- What it does: holds the front bearing of a slim drive shaft in a robot's wrist and closes the grease-filled gear room there.
- Datum: the wrist centre, measured forward along the shaft.
- Bearing: 22.225 mm outside, 7.14 mm wide, from 29.5 to 36.64 mm. The shaft's tip reaches 38 mm.
- Housing: a 58 mm bore that opens in a flat face at 36 mm. The face lies in a 76 mm recess and has four M4 threads on a 67 mm circle, 20° either side of top and bottom. A 1.5 mm O-ring lies in the 2 mm chamfer of the bore's mouth.
- A neighbouring body swings past on a 60 mm radius, about an axis that runs from side to side through the wrist centre. So everything, screw heads included, stays behind 55 mm and inside that radius.
- A bevel gear beside the bearing loads it with about 600 N sideways and 155 N forward.
- Quantity: 1,000 a year.

The bearing must sit true to the housing bore, so one turned piece carries both fits. C45, blackened, is ample for 600 N and keeps the bearing's grip when warm.

A 57.96 mm spigot, 7 mm long, centres the piece in the 58 mm bore. Ahead of it a 75 mm flange, 4 mm thick, lies on the housing's face and squeezes the O-ring into its chamfer, so no groove has to be cut. Four 4.5 mm holes take the screws, whose heads end at 44 mm. The heads reach 35 mm above and below the shaft, so their edges lie √(44² + 35²) = 56 mm from the axis of the neighbour's swing and clear it by 4 mm.

The bearing seat is 22.215 mm, 0.01 under the ring. The cartridge is warmed and dropped over it. Beyond the ring the bore narrows to 18 mm, and this shoulder takes the gear's forward thrust.

The 18 mm bore goes on to 39 mm, 1 mm past the shaft's tip. A 36 mm boss closes the front with 4 mm of steel, so no shaft seal is needed.

The part in CadQuery (millimetres):

```python
"""Front cartridge. z = 0 at the wrist centre, +z forward along the shaft, +y to the top."""

import math
import cadquery as cq

PLAY = 0.04
GRIP = 0.01  # off a bearing seat (M7) or a keyseat (P9)
CLEARANCE = {4: 4.5}
EDGE = 0.5

BEARINGS = {"R6": (9.525, 22.225, 7.14)}
MITRE_SPAN = {24: (13, 29, 20)}  # teeth: front and back from the apex, hub diameter
SHIM_T = 0.5
SHIMMED = MITRE_SPAN[24][1] + SHIM_T
FRONT_D = 58
FRONT_X = 36

start = 29
spigot = (FRONT_D - PLAY) / 2
flange = 75 / 2
nose = 36 / 2
seat = (BEARINGS["R6"][1] - GRIP) / 2
seat_end = SHIMMED + BEARINGS["R6"][2]
relief = 18 / 2

# (radius, z) along the outside, then back along the bore, with every edge chamfered
profile = [
    (spigot - EDGE, start),
    (spigot, start + EDGE),
    (spigot, FRONT_X),
    (flange - EDGE, FRONT_X),
    (flange, FRONT_X + EDGE),
    (flange, 40 - EDGE),
    (flange - EDGE, 40),
    (nose, 40),
    (nose, 43 - EDGE),
    (nose - EDGE, 43),
    (0, 43),
    (0, 39),
    (relief, 39),
    (relief, seat_end + EDGE),
    (relief + EDGE, seat_end),
    (seat, seat_end),
    (seat, start + EDGE),
    (seat + EDGE, start),
]

cartridge = cq.Workplane("XZ").polyline(profile).close().revolve(360, (0, 0, 0), (0, 1, 0))

# screw holes
bolt_u = 33.5 * math.cos(math.radians(70))
bolt_v = 33.5 * math.sin(math.radians(70))
screw_holes = (
    cq.Workplane("XY", origin=(0, 0, FRONT_X - 1))
    .rarray(2 * bolt_u, 2 * bolt_v, 2, 2)
    .circle(CLEARANCE[4] / 2)
    .extrude(6)
)

result = cartridge.cut(screw_holes)
```
